The front end of each side cover on a pallet-wrapping robot needs something to be bolted to. This part stands on a 10 mm steel plate of the chassis and gives the cover's flat back a seat 280 mm from the machine's middle, 1 mm outside the plate's edge. The cover is 4 mm thick; its bolt is an M6 x 12 with a 1.6 mm washer, on an axis 58 mm above the plate, and must come undone with one spanner from outside. Boots and trolleys knock the cover, so allow 200 N sideways at the bolt. We need 1,000 a year.

One spanner from outside means that the thread has to be in the lug itself. The bolt reaches 12 - 1.6 - 4 = 6.4 mm past the cover, so 6 mm plate uses all of it and gives six turns of M6.

The lug is a flat piece of S235, laser-cut and tapped, to be welded along its square foot. It needs no bend, because the cover's back is upright like the lug. It is 40 mm wide. A 200 N knock at 58 mm gives 11.6 N m at the foot, and 40 x 6² / 6 = 240 mm³ takes that at 48 MPa, a fifth of yield. The plate runs 14 mm past the bolt's axis, to 72 mm high, and its upper corners are rounded 8 mm so that they don't dig into the cover or a hand.

The model, in build123d:

```python
"""Cover lug."""

from build123d import *

LEFT = (0, -1, 0)
BASE = (Align.CENTER, Align.CENTER, Align.MIN)
CUT = Mode.SUBTRACT


def flank(y):
    """Sketch plane (x, z); it extrudes to the left."""
    return Plane.XZ.offset(-y)


def facing(point, way, x_dir=None):
    """The place at a point whose z axis points that way."""
    return Plane(point, x_dir=x_dir, z_dir=way).location


def outline(corners, plane=Plane.XY):
    """A sketch through corners (u, v), or (u, v, radius) where rounded."""
    if sum(a[0] * b[1] - a[1] * b[0] for a, b in zip(corners, [*corners[1:], corners[0]])) < 0:
        corners = corners[::-1]
    with BuildSketch(plane) as sketch:
        Polygon(*[c[:2] for c in corners], align=None)
        for u, v, *radius in corners:
            if radius and radius[0] > 0:
                fillet(sketch.vertices().sort_by_distance((u, v, 0))[0], radius[0])
    return sketch.sketch


def bosses(diameter, points, way, length, mode=Mode.ADD):
    """Feature: a cylinder from each point, that way."""
    with Locations(*[facing(point, way) for point in points]):
        Cylinder(diameter / 2, length, align=BASE, mode=mode)


def holes(diameter, points, way, depth):
    """Feature: a hole from each point, that way."""
    bosses(diameter, points, way, depth, CUT)


SIDE_SCREW = (-520, 326)
DECK = 258
PLATE = 6
NOSE_SHEET = 10
NOSE_TOP = DECK + NOSE_SHEET

with BuildPart() as lug:
    extrude(outline([(-20, 0), (20, 0), (20, SIDE_SCREW[1] - NOSE_TOP + 14, 8), (-20, SIDE_SCREW[1] - NOSE_TOP + 14, 8)], flank(0)), amount=PLATE)
    holes(6, [(0, 0, SIDE_SCREW[1] - NOSE_TOP)], LEFT, PLATE)

result = lug.part
```
